This sleeve is the bearing housing at the lower end of a gym machine's leg arm, where a crank carrying the shin roller pivots. It crosses the arm, a 60 mm square tube with 3 mm walls. On the arm's side toward the roller lie an index plate 8 mm thick and a cover disc 3 mm thick with a 50 mm eye, and the flange of the bush on that side has to seat level with the cover's outer face. Two flanged bushes, 32 mm outside, enter 16.5 mm from each end and run on a 25 mm axle. The roller is pushed with up to 770 N, 484 mm to the side of the sleeve's middle. The crank turns only when a user changes its setting. Sweat reaches the arm. Allow for 600 a year.

The roller hangs far to one side, so the sleeve mostly resists tilting: 770 N at 484 mm is 373 N·m. The further apart the bushes are, the less each one carries. At 76 mm long the sleeve holds them about 60 mm apart, which puts roughly 6 kN on each, or 15 MPa on the axle's projected area.

The length adds up as 60 mm of arm, 8 mm of index plate, 3 mm to come level with the cover, and 5 mm out on the far side for a weld.

I turn it from S235, 40 mm outside, which leaves a 4 mm wall. Welding it to the arm's far wall and, inside the cover's eye, to the index plate would pull the bore out of round, so the 32 mm bore is finished afterwards, right through in one setting, and both bushes line up. All edges have 0.5 mm chamfers. The bore is masked from the powder coat.

CAD program (FreeCAD, mm):

```python
"""Pivot sleeve."""

import FreeCAD as App
import Part
from FreeCAD import Vector

PIVOT_D = 40
PIVOT_L = 76
BUSH_D = 32


def pipe(d, bore, length):
    return Part.makeCylinder(d / 2, length).cut(Part.makeCylinder(bore / 2, length))


sleeve = pipe(PIVOT_D, BUSH_D, PIVOT_L)
rims = [e for e in sleeve.Edges if isinstance(e.Curve, Part.Circle)]
sleeve = sleeve.makeChamfer(0.5, rims)

result = sleeve
Part.show(result)
```
